- Function: turns a cable drum back and so lifts truck lines.
- Datum: the drum's axis.
- Arbor: fixed, 25 mm across over its middle 36 mm, with a slot that can be cut to suit the spring's inner end.
- Drum: bore radius 59 mm, 48 mm between its ends. At each end a hub 17.5 mm across reaches in 5.7 mm and turns with the drum; the spring must clear it. A 4 mm pin at a radius of 55.5 mm takes the outer end. Just beyond the pin, a cable anchor reaches in to a radius of 52.8 mm.
- Torque wanted at the drum: about 7 N m with the cable in, 11 N m about three turns later, and no more than 14 N m at 5.5 turns.
- At least one turn must remain before the spring is solid.
- Duty: 100,000 part strokes of about two turns.
- Damp, some salt; greased.
- 3,000 a year.

The room is fixed, so the strip should fill about half of it: less wastes torque, more wastes turns. I use strip 47 mm wide, which leaves 0.5 mm at each end, and 1 mm thick. Its 5.7 m fill 5,700 of the 10,400 mm² between arbor and bore.

At 13.4 N m the bending stress is 6 × 13,400 / (47 × 1²) = 1,710 MPa. Only hard strip bears that, and the damp asks for stainless, so it is 301 at 2,000 MPa or more, coiled cold. Life at this stress has to be tested.

The inner end folds back through 165° at a 1.5 mm radius, with 7 mm of straight strip for the arbor's slot. The outer end curls 190° round the pin at a middle radius of 2.75 mm, so it can pivot there. The last half turn runs 0.3 mm inside the bore, and the next coil in passes under the cable anchor.

Strip this hard would crack in the two end bends, which stretch its outside by 0.5 / 1.5 = 33% at the hook and 0.5 / 2.75 = 18% at the pin. Both ends must therefore be softened by local heating before they are bent, and no further along than the bends need, since the coils must keep their full hardness.

The model, in CadQuery:

```python
"""Power spring."""

import math

import cadquery as cq

ARBOR_D = 25
BORE_R = 59
STRIP_W = 47
STRIP_T = 1
HOOK_R = 1.5
HOOK_L = 7
HOOK_ANGLE = 165
CURL_R = 2.75
FIRST_R, HALF_TURNS, OPEN_HALVES, SPREAD = (ARBOR_D + STRIP_T) / 2 + 0.05, 48, 20, (7.2, 13.1)
EYE_GAP = 0.3  # between the spring's outer eye and the drum's bore
SPRING_RADII = [*(FIRST_R + 0.68 * i + SPREAD[i % 2] * min(i / OPEN_HALVES, 1) for i in range(HALF_TURNS)), BORE_R - EYE_GAP - STRIP_T / 2]  # at each half turn, cable fully in


def polar(centre, radius, angle):
    """The point at a radius and an angle in degrees round a centre."""
    a = math.radians(angle)
    return (centre[0] + radius * math.cos(a), centre[1] + radius * math.sin(a))


HOOK_AT = polar((0, 0), FIRST_R - HOOK_R, HOOK_ANGLE - 90)
SPRING_START = (HOOK_AT[0] - HOOK_L, HOOK_AT[1] - HOOK_R)


def spring_bends():
    """Angle and radius of each bend after the inner hook's straight: the hook, the coils, the eye round the dowel."""
    coils = [(180, (a + b) / 2) for a, b in zip(SPRING_RADII, SPRING_RADII[1:])]
    return [(HOOK_ANGLE, HOOK_R), *coils, (190, CURL_R)]


def spring_arcs():
    """Centre, radius, start angle and end angle of each bend, every one tangent to the last."""
    arcs = []
    centre, last_radius, start = HOOK_AT, HOOK_R, -90
    for angle, radius in spring_bends():
        centre = polar(centre, last_radius - radius, start)
        arcs.append((centre, radius, start, start + angle))
        last_radius, start = radius, start + angle
    return arcs


x, y = SPRING_START
half_t = STRIP_T / 2
arcs = spring_arcs()

# out along the inner side of the strip
profile = (
    cq.Workplane("XY")
    .workplane(offset=-STRIP_W / 2)
    .moveTo(x, y + half_t)
    .lineTo(x + HOOK_L, y + half_t)
)
for centre, radius, start, end in arcs:
    r = radius - half_t
    profile = profile.threePointArc(polar(centre, r, (start + end) / 2), polar(centre, r, end))

# across the end and back along the outer side
centre, radius, start, end = arcs[-1]
profile = profile.lineTo(*polar(centre, radius + half_t, end))
for centre, radius, start, end in reversed(arcs):
    r = radius + half_t
    profile = profile.threePointArc(polar(centre, r, (start + end) / 2), polar(centre, r, start))

result = profile.lineTo(x, y - half_t).close().extrude(STRIP_W)
```
